- Holds two antennas at the tail of a quadcopter, and must let them give when the aircraft tips over.
- Datum: midway between two standoffs, at the underside of the top plate; y runs rearward, z up.
- Standoffs: 5 mm round, at x = ±16, y = 0, from z = 0 downward.
- Top plate: 2 mm thick, ends at y = 6. A notch opens rearward from y = -8; it is 21 mm wide there and 24 mm at the plate's end.
- Video antenna: upright, 138 mm long, 13 g. Its plug is 9.5 mm across and 15 mm long, with 4 mm of SMA thread inside.
- Its socket: 7 mm of thread above an 8 mm hexagon, 3 mm high. It mustn't turn when the plug is tightened.
- Control antenna: a rod 3 mm across and 39 mm long, to lie level across the aircraft.
- A radio receiver lies below z = -14.5, within 10 mm of the middle, from y = 18 to 30.
- -10 to 40 °C; 1,000 a year.

Giving way without breaking asks for an elastomer. TPU can be injection moulded in a simple two-part mould, which 1,000 a year justifies.

Two sleeves, 14 mm long with 4.7 mm bores, stretch over the 5 mm standoffs and grip without screws. A closed crown rises through the plate's notch to z = 10. It is hollow with 2.2 mm walls, so it bends and stays light.

The video antenna's plug stands on a floor 3.3 mm thick. Tightening the plug clamps the floor between it and the socket, so that no further nut is needed. The floor leaves 3.7 mm of the socket's thread for the plug, whose own thread is 4 mm deep, so there is 0.3 mm of squeeze. With a 3 mm floor the plug would bottom just as it touched, and clamp nothing. A hexagon pocket below the floor keeps the socket from turning.

The nut that tightens the plug is the lowest 5.5 mm of it, so the floor's top is at z = 10.3, where a spanner reaches the nut above the crown. In a well with its floor at z = -7, the whole plug would end at z = 8, 2 mm below the crown's top, and couldn't be gripped. Turning the antenna by its 3.5 mm stem instead could damage the cable. Below the pocket, the crown is open for the socket's body and its lead.

Two wings, 45 mm across, carry the control antenna. It is pushed from below into a slot 2.7 mm wide, which grips the 3 mm rod. Drafted walls let the part leave the mould.

CAD program (build123d, mm):

```python
"""Tail mount. Soft holder: its sleeves grip the tail standoffs, its wings hold the dipole, and the antenna rises from its closed crown.
The origin lies 115 mm ahead of the brief's datum, so the standoffs stand at y = 115 here."""

import math
from build123d import *

STANDOFF_D = 5
NOSE_POST, MID_POST, TAIL_POST = (16, -154), (24, 58), (16, 115)
POSTS = [(s * x, y) for x, y in (NOSE_POST, (MID_POST[0], -MID_POST[1]), MID_POST, TAIL_POST) for s in (-1, 1)]
DOME_FOOT = [(0, 107.6), (7.5, 108.4), (10.3, 113), (11.4, 120.5), (14.6, 128), (15.7, 140), (15.7, 152), (11, 161.5), (0, 164.5)]
DOME_TOP = [(0, 137), (4, 137.2), (6.5, 138), (8.5, 139.5), (10, 141.5), (10.5, 144), (10.5, 146.5), (7, 150.3), (0, 152)]
DOME_H, DOME_ARC, MOUNT_WALL = 10, range(5, 76, 14), 2.2
WING_Y, WING_W, WING_H, WING_HALF, WING_R = 144, 7.5, 8, 22.5, 2.5
APRON_NOSE, APRON_HALF, APRON_FRONT, APRON_BACK = 10.5, 16.5, 105.5, 142  # under the top plate
SLEEVE_D, SLEEVE_L, GRIP, RIB_X, RIB_T, RIB_L = 9.5, 14, 0.3, 15.1, 2, 10
ANTENNA_Y, SHELF_Z, SHELF_T, HEX_BOSS_D = 154.5, 7, 3.3, 12.5  # the antenna's plug stands on a floor just above the crown, within a spanner's reach, and clamps it on the socket
SMA_FLATS = 8
SMA_FLANGE = 3
SMA_HOLE = 6.5
DIPOLE_D, DIPOLE_L, DIPOLE_Z = 3, 39, 4  # clipped into the wings from below
DRAFT = 1


def at(x=0, y=0, z=0, turn=0):
    return Location((x, y, z), (0, 0, turn))


def polar(r, angle):
    return r * math.cos(math.radians(angle)), r * math.sin(math.radians(angle))


def both_sides(points):
    return points + [(-x, y) for x, y in reversed(points)]


def dome(wall=0):
    """The crown, or with a wall the hollow under it. It closes in from its foot to its top along an arc of an ellipse."""
    def drawn_in(outline, by):
        half, front, back = max(x for x, _ in outline), outline[0][1], outline[-1][1]
        return [Vector(x * (1 - by / half), y + by * (1.5 * (back - y) - (y - front)) / (back - front)) for x, y in outline]

    def section(inward, z):
        with BuildSketch(mode=Mode.PRIVATE) as outline:
            with BuildLine():
                Spline(*[a + (b - a) * inward for a, b in zip(drawn_in(DOME_FOOT, wall), drawn_in(DOME_TOP, wall / 4))], tangents=((1, 0), (-1, 0)), tangent_scalars=(1, 1))
                mirror(about=Plane.YZ)
            make_face()
        return at(z=z) * outline.sketch

    arc = [polar(1, angle) for angle in DOME_ARC]
    (out, low), (apex, high) = arc[0], arc[-1]
    with BuildPart() as body:
        loft([section((out - across) / (out - apex), (DOME_H - wall) * (up - low) / (high - low)) for across, up in arc])
        if wall:  # on down through the apron
            loft([section(-0.02, -wall), section(0, 0)])
    return body.part


boss = HEX_BOSS_D / 2
with BuildPart(mode=Mode.PRIVATE) as hollow:
    add(dome(MOUNT_WALL))
    with BuildSketch(Plane.XY.offset(SHELF_Z - SMA_FLANGE)), Locations((0, ANTENNA_Y + boss)):  # the boss runs into the crown's back; below it there is room for the socket's body and lead
        SlotCenterToCenter(2 * boss, 2 * boss + 0.6, rotation=90)
    extrude(amount=DOME_H, taper=-DRAFT, mode=Mode.SUBTRACT)
with BuildPart() as mount:
    with BuildSketch(), Locations((0, WING_Y)):
        RectangleRounded(2 * WING_HALF, WING_W, WING_R + 0.5)
    extrude(amount=WING_H, taper=DRAFT)
    fillet(mount.edges().group_by(Axis.Z)[-1], WING_R)
    add(dome())
    with BuildSketch() as apron:
        Polygon(*both_sides([(APRON_NOSE, APRON_FRONT), (APRON_HALF, TAIL_POST[1] - SLEEVE_D / 3), (APRON_HALF, APRON_BACK)]), align=None)
        fillet(apron.vertices().group_by(Axis.Y)[0], WING_R)
    extrude(amount=-MOUNT_WALL, taper=DRAFT)
    add(hollow.part, mode=Mode.SUBTRACT)
    with BuildSketch(), Locations(*POSTS[-2:]):
        Circle(SLEEVE_D / 2)
    extrude(amount=-SLEEVE_L, taper=DRAFT)
    with BuildSketch(), Locations((0, TAIL_POST[1])), GridLocations(2 * RIB_X, 0, 2, 1):
        Rectangle(RIB_T, APRON_BACK - 2 - TAIL_POST[1], align=(Align.CENTER, Align.MIN))
    extrude(amount=-RIB_L, taper=DRAFT / 2)
    with BuildSketch(Plane.XY.offset(SHELF_Z - SMA_FLANGE / 2)), Locations((0, ANTENNA_Y)):  # rises out of the crown's sloping back to the floor's top
        Circle(boss)
    extrude(amount=SMA_FLANGE / 2 + SHELF_T, taper=DRAFT)
    with BuildSketch(Plane.XY.offset(SHELF_Z)), Locations((0, ANTENNA_Y)):  # keeps the socket from turning
        RegularPolygon(SMA_FLATS / 2, 6, major_radius=False)
    extrude(amount=-SMA_FLANGE, mode=Mode.SUBTRACT)
    with BuildSketch(Plane.XY.offset(DIPOLE_Z + DIPOLE_D / 2)), Locations((0, WING_Y)):
        Rectangle(DIPOLE_L + 1, DIPOLE_D - GRIP)
    extrude(amount=-WING_H, taper=-DRAFT / 2, mode=Mode.SUBTRACT)
    with Locations(*POSTS[-2:]):
        Hole((STANDOFF_D - GRIP) / 2)
    with Locations((0, ANTENNA_Y)):
        Hole(SMA_HOLE / 2)

result = mount.part
```
